Water and paint chips leave a hull-cleaning robot through a stainless suction elbow on top of its shroud. This part is the elbow's base.

Datum: the shroud plate's top, on the axis of its 45 mm port.

- The elbow's neck is welded to this part. It is 55.8 mm outside, with a 51.7 mm pilot, 6 long, that enters from above.
- The shroud plate is 10 mm aluminium. An O-ring lies in it, in a groove from 55.5 to 62.5 mm across, and must be covered by a flat face.
- M5 threads in the plate at ±39, ±26.
- Vacuum up to 0.1 bar. The hose's weight hangs elsewhere, but handling may pull 300 N sideways, 48 above the plate.
- Salt water and grit. The elbow comes off for clearing blockages.
- 100 a year.

The neck is stainless and gets welded on, so the foot is stainless 316 too. It is a flat piece with one large hole, which a laser cuts without tooling. The four screw holes are then countersunk.

It is 8 mm thick. The neck's 6 mm pilot stops 2 above the underside, clear of the sealing face. The 52 mm hole guides the pilot and leaves flat metal over the whole O-ring groove.

The outline is 98 x 76 mm with R8 corners, which leaves more than 4 mm outside each countersink. The countersinks stay 13 mm from the neck, so there is room for the weld. A 300 N pull puts 300 × 48 / 52 / 2 = 138 N on each screw of a pair, little for M5.

The part in OpenSCAD (millimetres):

```openscad
// Elbow foot.

$fn = 96;
eps = 0.01;

SCREW = 5;
CLEARANCE = 5.5;
FLUSH_HEAD = 2.24;  // ISO 10642, in diameters
SIDES = [-1, 1];

ELBOW_SCREWS = [39, 26];
ELBOW_FOOT = [98, 76, 8];  // length, width, corner radius
ELBOW_FOOT_T = 8;
NECK_PILOT = 52;

module rounded_rectangle(x, y, r) {
    offset(r = r)
        square([x - 2 * r, y - 2 * r], center = true);
}

// Hole for a flush screw, from its mouth down through the wall
module for_flush_screw(d, wall) {
    sink = FLUSH_HEAD * d;
    translate([0, 0, -wall - eps])
        cylinder(h = wall + 2 * eps, d = CLEARANCE);
    translate([0, 0, 1 - sink / 2])
        cylinder(h = sink / 2 - 1 + eps, r1 = 1, r2 = sink / 2 + eps);
}

module on_corners(half_x, half_y, z) {
    for (i = SIDES, j = SIDES)
        translate([i * half_x, j * half_y, z])
            children();
}

difference() {
    linear_extrude(height = ELBOW_FOOT_T)
        difference() {
            rounded_rectangle(ELBOW_FOOT[0], ELBOW_FOOT[1], ELBOW_FOOT[2]);
            circle(d = NECK_PILOT);
        }
    on_corners(ELBOW_SCREWS[0], ELBOW_SCREWS[1], ELBOW_FOOT_T)
        for_flush_screw(SCREW, ELBOW_FOOT_T);
}
```
